Please design the nose that covers the hub of a three-blade wind turbine and gives the wind a smooth way round it. Heights run forward from the hub plate's front face.

- Hub plate: a disc 165 mm across.
- Three blade roots lie on it, 120° apart, each 50 mm wide at the plate, rounded and slightly narrower above, and 22 mm high. They start 30 mm from the axis and run outward.
- Bolt heads on the roots: at radius 45 mm they reach a height of 30 mm. At radius 85 mm they are 13 mm across, between heights of 22 and 30 mm, and stay outside the nose.
- The shaft ends at 48 mm. On it stands a post with a 14 mm shoulder at 80 mm, then a 9 mm tip up to 84.1 mm and an M6 thread. A 13 mm rubber washer, 1.6 mm thick when squeezed, goes round the tip. A nut with a 12 mm washer goes on over it with a socket, and draws up on the tip's end.
- Gust of 52.5 m/s, 800 rpm, sun, rain, -20 to +40 °C.
- No painting.
- 1,500 a year.

Sun and rain decide the material: ASA keeps its colour and toughness outdoors without paint. The gust is mild, 1.69 kPa on 0.0216 m² or 37 N, so a shell of 2.5 mm at the rim, thinning to about 2.3 mm halfway up, is enough, and it moulds well.

The shell is 166 mm across at its rim, to meet the disc, and about 94 mm high. It narrows all the way to the tip, so a plain two-part mould opens along its axis.

Three notches let the blade roots through, with about 0.3 mm to spare on each side at the rim and 0.6 mm above. They are open at the rim, so the mould's core forms them without slides. At the notches' top the shell has narrowed to a radius of about 77.5 mm, inside the outer bolt heads, which start at 78.5 mm.

At the tip a sunk seat, 17 mm wide at its mouth, hides the nut and leaves room for a socket. Its 2.5 mm floor rests on the post's shoulder, and a 9.2 mm hole passes the tip. The rubber washer fills the 1.6 mm between the floor and the steel washer, and holds the nose down without a rattle.

The part in FreeCAD (millimetres):

```python
"""Nose cone."""

import math
import FreeCAD as App
import Part
from FreeCAD import Vector

MOULDED_FIT = 0.3
HUB_D = 165
BLADES = 3
ROOT_W, ROOT_T = 50, 22
NOSE_ROWS = [(83, 0), (77, 24), (67, 44), (51, 64), (29, 83.5), (14, 92), (0, 95)]
NOSE_WALL, NOSE_SEAT, NOSE_FLOOR, NOSE_HOLE = 2.5, 82.5, 2.5, 9.2
NOSE_SINK_D, NOSE_BOSS_D, NOSE_LEAN, NOSE_CORNER, NOTCH_R = 17, 19.5, 0.3, 0.7, 6

X, Y, Z = Vector(1, 0, 0), Vector(0, 1, 0), Vector(0, 0, 1)


def outline(corners, across=X):
    """An upright polygon through corners (u, v) or (u, v, radius), with u along across and v along z."""
    points = [across * corner[0] + Z * corner[1] for corner in corners]
    edges, ends = [], []
    for k, (point, corner) in enumerate(zip(points, corners)):
        if len(corner) == 2:
            ends.append((point, point))
            continue
        radius = corner[2]
        back = (points[k - 1] - point).normalize()
        ahead = (points[(k + 1) % len(points)] - point).normalize()
        inward = (back + ahead).normalize()
        half = back.getAngle(ahead) / 2
        reach = radius / math.tan(half)
        start, end = point + back * reach, point + ahead * reach
        middle = point + inward * (radius / math.sin(half) - radius)
        edges.append(Part.Arc(start, middle, end).toShape())
        ends.append((start, end))
    for k in range(len(ends)):
        edges.append(Part.LineSegment(ends[k - 1][1], ends[k][0]).toShape())
    return Part.Face(Part.Wire(Part.sortEdges(edges)[0]))


def half_section(corners):
    """Half the section of a piece that is round about z: (radius, z) or (radius, z, corner radius)."""
    return outline(corners, X)


def around(count, first=0):
    return [first + k * 360 / count for k in range(count)]


def nose_section(inset):
    """Half the section of the solid cone, smaller by inset."""
    radius, height = NOSE_ROWS[0][0], NOSE_ROWS[-1][1]
    points = [Vector(r * (1 - inset / radius), 0, z * (1 - inset / height)) for r, z in NOSE_ROWS]
    curve = Part.BSplineCurve()
    curve.interpolate(Points=points, InitialTangent=Vector(-0.22, 0, 1), FinalTangent=Vector(-1, 0, 0))
    sides = Part.makePolygon([points[-1], Vector(0, 0, 0), points[0]])
    return Part.Face(Part.Wire([curve.toShape()] + sides.Edges))


def nose_outside():
    height, sink = NOSE_ROWS[-1][1], NOSE_SINK_D / 2
    nose = nose_section(0).revolve(Vector(0, 0, 0), Z, 360)
    # Sunk seat for the centre nut
    seat = half_section([(0, NOSE_SEAT), (sink - NOSE_LEAN, NOSE_SEAT, NOSE_CORNER), (sink, height + 1), (0, height + 1)])
    return nose.cut(seat.revolve(Vector(0, 0, 0), Z, 360))


def nose_room():
    height, floor, boss = NOSE_ROWS[-1][1], NOSE_SEAT - NOSE_FLOOR, NOSE_BOSS_D / 2
    room = nose_section(NOSE_WALL).revolve(Vector(0, 0, 0), Z, 360)
    section = half_section([(0, floor), (boss, floor, NOSE_CORNER + NOSE_WALL), (boss + NOSE_LEAN, height), (0, height)])
    room = room.cut(section.revolve(Vector(0, 0, 0), Z, 360))
    rim = max(room.Edges, key=lambda e: e.CenterOfMass.z)
    return room.makeFillet(NOSE_CORNER, [rim])


def nose_notches():
    """Room for the blades' roots."""
    half, top = ROOT_W / 2 + MOULDED_FIT, ROOT_T + 2 * MOULDED_FIT
    corners = [(-half, -1), (half, -1), (half - 2 * NOSE_LEAN, top, NOTCH_R), (2 * NOSE_LEAN - half, top, NOTCH_R)]
    notch = outline(corners, Y).extrude(X * HUB_D)
    return [notch.rotated(Vector(0, 0, 0), Z, angle) for angle in around(BLADES)]


nose = nose_outside().cut(nose_room())
for notch in nose_notches():
    nose = nose.cut(notch)
nose = nose.cut(Part.makeCylinder(NOSE_HOLE / 2, NOSE_ROWS[-1][1] + 1))

result = nose
Part.show(result)
```
